Cables and an air tube run through the hollow drive of a robot's forearm. They need a lining that keeps them off the fast shaft around them.

Positions are along the axis, from the end face of the reducer's output, positive toward the forearm:
- Hollow shaft and pulley: 17 mm bore from −2 to −56, turning at up to 3750 rpm. Pulley screw heads reach −59, only 8.5 mm from the axis.
- Forearm: a recess 34.4 across from 0 to +2, then a 16 mm bore through to +7. The reducer's end face closes the recess.
- The lining turns with the forearm.
- Six lines pack to 10.5 mm and twist ±170°; plugs up to 8 mm across must pass one at a time.
- 0 to 45 °C, 150 a year, no lubrication.

Acetal is smooth, needs no grease and doesn't chafe cable jackets. At 150 a year it is turned from rod.

The tube is 15.9 mm outside and 13 inside. That leaves 0.55 mm all round to the spinning shaft and room for the 10.5 mm bundle to twist. A thicker wall would take space from the plugs.

A flange 34 mm across and 2 thick fills the recess, and the reducer clamps it there, so the sleeve needs no screws of its own. Beyond the flange, a 5 mm nose centres the sleeve in the forearm's bore and lines it right to its end, so that no line rubs on metal where it leaves.

At the other end the tube runs to −62, which is 3 mm past the turning screw heads. Both mouths have their edges broken.

The part in CadQuery (millimetres):

```python
"""J4 sleeve."""

import cadquery as cq

LEAD_IN = 0.5
SLEEVE_WALL, SLEEVE_FLANGE = 1.5, 2
J4_SLEEVE = dict(across=16, flange=34, long=62, nose=5)


def sleeve(across, flange, long, nose):
    r, bore = (across - 0.1) / 2, across / 2 - SLEEVE_WALL
    rim, top = flange / 2, SLEEVE_FLANGE + nose
    # the thin wall takes a smaller lead-in than the flange
    wall_lead = min(LEAD_IN, round(0.3 * (r - bore), 1))
    return (
        cq.Workplane("XZ")
        .polyline([
            (bore, -long + wall_lead),
            (bore + wall_lead, -long),
            (r - wall_lead, -long),
            (r, -long + wall_lead),
            (r, 0),
            (rim - LEAD_IN, 0),
            (rim, LEAD_IN),
            (rim, SLEEVE_FLANGE - LEAD_IN),
            (rim - LEAD_IN, SLEEVE_FLANGE),
            (r, SLEEVE_FLANGE),
            (r, top - wall_lead),
            (r - wall_lead, top),
            (bore + wall_lead, top),
            (bore, top - wall_lead),
        ])
        .close()
        .revolve(360, (0, 0, 0), (0, 1, 0))
    )


result = sleeve(**J4_SLEEVE)
```
